When an operator changes a glue syringe, the new needle must stand where the old one stood. Design the bush that locates the needle's hub; two per robot, 600 a year.

It sits in a guide plate 8 mm thick with a 10 mm reamed bore; z = 0 is the plate's underside, z = 8 its top. An M3 set screw in the plate presses on the bush at z = 4. The needle comes down from above. Its plastic hub is 5 mm across at z = 0, widens to 5.95 at z = 2, stays so up to z = 8, and there has a 7.8 mm shoulder that should rest on the bush. The needle's tip is at z = −17; leave its last 10 mm free.

Other needles must pass too: 14 gauge, 2.1 mm thick, and tapered plastic tips up to 4 mm. The operator can't see the tip as he lowers it. A needle may strike the work and push upwards. The syringe's barrel is clamped in a ring above the plate. Glue gets on everything and is wiped off with solvent.

Everything here is round about one axis, so I turn it from C360 brass, which bores cleanly, and nickel-plate it for wiping with solvent.

The seat is 9.97 mm, a close sliding fit in the plate, and stays put under the set screw when syringes change. Its bore is 6 mm, which leaves the hub 0.05 mm of play. The top face is flush with the plate at z = 8. Its chamfer opens only to 7 mm, so the hub's 7.8 mm shoulder still finds a ring to rest on, and that sets the height.

Below the hub a cone narrows the bore from 6 to 4.5 mm. It leads an unseen tip to the outlet without a step to catch on, and the thick and tapered needles pass.

A 13 mm flange under the plate sets the bush's own height and takes a blow on the bush from below. A needle that strikes the work lifts its hub off the bush instead. Only the clamp on the syringe's barrel holds against that, so after a strike the shoulder must be set down on the bush again. From the flange the outside tapers to 6 mm at z = −5, which leaves 12 mm of needle free and the view of the work open.

The part in build123d (millimetres):

```python
"""Needle bush."""

from functools import cache
from build123d import *

holder_zs = (226, 238, 295)
nest_t = 8
nest_bore = 10
nest_tip = 213
nest_hub, nest_needle, nest_cone, nest_nose = 6, 4.5, 3, 6          # the bush's two bores, the length of the cone between them, and the nose's outside


def outline(*corners, mode=Mode.ADD):
    """A polygon in the open sketch; a corner's third number rounds it."""
    face = Face(Wire.make_polygon([c[:2] for c in corners]))
    for c in corners:
        if len(c) > 2:
            face = face.fillet_2d(c[2], [face.vertices().sort_by_distance((*c[:2], 0))[0]])
    add(face, mode=mode)


def turned(*profile, mode=Mode.ADD):
    """A body of revolution about z through these (diameter, z)."""
    with BuildSketch(Plane.XZ) as half:
        outline(*[(p[0] / 2, *p[1:]) for p in profile])
    revolve(half.sketch, Axis.Z, mode=mode)


@cache
def make_needle_bush():
    """Centres the needle's hub, so that a new syringe needs no teaching; the cone leads the tip in, and 14 gauge and tapered tips pass. The guide plate's underside, the brief's z = 0, is z = 218 here."""
    top, low, seat = holder_zs[0], holder_zs[0] - nest_t, nest_bore - 0.03
    with BuildPart() as bush:
        turned((nest_needle, nest_tip), (nest_nose, nest_tip), (nest_bore + 3, low - 1), (nest_bore + 3, low), (seat, low), (seat, top - 0.3), (seat - 0.6, top),
               (nest_hub + 1, top), (nest_hub, top - 0.5), (nest_hub, low - 1), (nest_needle, low - 1 - nest_cone))
    return bush.part


result = make_needle_bush()
```
